A tracking camera is tilted by hand and must stay where it is left. This part gives the friction between the fixed block and the camera's moving ear.

- Both faces are flat painted aluminium, 52 mm wide, centred on the tilt axis, with rounded ends that leave a full circle of 25 mm radius.
- An M8 stud on the axis passes through, and a knob on it presses the faces together with 650 N.
- A 6 mm stop pin stands out of the fixed block, 18 mm from the axis, and crosses the joint into a curved slot, 6.2 mm wide, through the moving ear.
- The camera's weight turns the joint with 2 N m. Hold at least twice that.
- Movement: ±15°, smooth, without stick and jump.
- 30 a year.

The joint must hold at least 4 N m with 650 N of clamping, so the lining needs a high friction coefficient and a large radius. Dry cork gives 0.3 to 0.5 on smooth metal, which is taken for paint too, and starts to slip softly.

The ring uses the whole 50 mm circle. Its middle is cut out to 24 mm, because material near the axis adds little torque and takes pressure from the rim. The mean friction radius is then 19.3 mm, and the torque at best 650 × 0.5 × 0.0193 = 6.3 N m, three times the camera's 2. At a friction of 0.3 it is only 3.8 N m: the camera stays up, but the 4 N m are missed by 0.2. The knob must therefore be tightened to 750 N, which takes about 1.2 N m by hand and gives 750 × 0.3 × 0.0193 = 4.3 N m. The pressure, less the ear's slot, is then about 0.53 MPa, which cork bears.

A 6.4 mm hole, 18 mm from the centre, clears the stop pin. It leaves 2.8 mm of cork inside it and 3.8 mm outside.

The lining is 2 mm thick and laser cut from sheet, which suits 30 a year. It is bonded to the fixed block, so only its outer face slides.

The part in FreeCAD (millimetres):

```python
"""Tilt lining. Bonded to the fixed block. Under 650 N from the knob it holds 3.8 to 6.3 N m, and under 750 N at least 4.3; the camera's weight asks 2."""

import FreeCAD as App
import Part
from FreeCAD import Vector

AIM_STOP = 18
AIM_PIN = 6
FRICTION_DISC = 2

LINING_R = 25

lining = Part.makeCylinder(LINING_R, FRICTION_DISC)
lining = lining.cut(Part.makeCylinder(24 / 2, FRICTION_DISC))
lining = lining.cut(Part.makeCylinder((AIM_PIN + 0.4) / 2, FRICTION_DISC, Vector(0, AIM_STOP, 0)))

result = lining
Part.show(result)
```
